- Hinge pin for the front lever of a drive tray; must never work loose, and the lever must stay free to turn.
- Datum: pin axis upright, z from the tray's mid-height.
- Passes through two flanges of 0.8 mm soft steel, at z 11.9 to 12.7 and −11.9 to −12.7. Their holes and countersinks can be made to suit.
- The lever between them has a 3.1 mm bore, and a torsion spring of 3.4 mm inside diameter sits round the pin.
- Neither end may stand more than 0.2 mm out of the flanges, as the next tray slides close by.
- Load: 225 N across the axis, shared by both flanges.
- Goes in from above, after the lever and spring are in place. Indoors, 500,000 a year.

The pin has to be locked at the bottom without squeezing the flanges onto the lever. So the 3 mm body ends in a shoulder that lands on the inside of the lower flange, and only a 2.2 mm neck goes through. Whatever force closes the tail is taken by that shoulder, and the lever keeps its play.

The neck ends in a hollow tail with a 1.4 mm bore. Its 0.4 mm wall flares easily to 3.4 mm in a countersink. The top has a 4.2 mm countersunk head. Both ends finish 0.15 mm proud, inside the limit.

Half the load across the solid 2.2 mm neck is 113 N on 3.8 mm², about 30 MPa. The bore starts 0.5 mm below the shoulder, so the neck is solid where the shear falls.

I cold-head it in C10C, soft enough to flare without cracking, and zinc-plate it.

The part in CadQuery (millimetres):

```python
"""Pivot pin."""

from math import radians, tan
import cadquery as cq

T = 0.8
FLANGE_Z = 12.7
PIN_D, PIN_HEAD_D, PIN_PROUD, SINK_ANGLE = 3, 4.2, 0.15, 100    # head and tail lie in countersinks
PIN_NECK_D = 2.2
PIN_SOLID = 0.5
PIN_BORE_D, PIN_TAIL_L, PIN_TAIL_D = 1.4, 1, 3.4            # hollow tail, and its flare


def sink_depth(outer, inner):
    return (outer - inner) / 2 / tan(radians(SINK_ANGLE / 2))


def pin_profile(riveted):
    """Half section of the pivot pin, from the floor of its hollow tail to its countersunk head."""
    neck, bore, shoulder, top = PIN_NECK_D / 2, PIN_BORE_D / 2, T - FLANGE_Z, FLANGE_Z + PIN_PROUD
    floor = shoulder - PIN_SOLID
    tip = floor - PIN_TAIL_L
    flared = [(PIN_TAIL_D / 2 - 0.35, -top), (PIN_TAIL_D / 2, -top), (PIN_TAIL_D / 2, -FLANGE_Z), (neck, sink_depth(PIN_TAIL_D, PIN_NECK_D) - FLANGE_Z)]
    tail = flared if riveted else [(bore, tip), (neck, tip)]
    return [(0, floor), (bore, floor), *tail, (neck, shoulder), (PIN_D / 2, shoulder),
            (PIN_D / 2, FLANGE_Z - sink_depth(PIN_HEAD_D, PIN_D)), (PIN_HEAD_D / 2, FLANGE_Z), (PIN_HEAD_D / 2 - 0.1, top), (0, top)]


riveted = True

pin = (
    cq.Workplane("XZ")
    .polyline(pin_profile(riveted))
    .close()
    .revolve(360, (0, 0, 0), (0, 1, 0))
)

result = pin
```
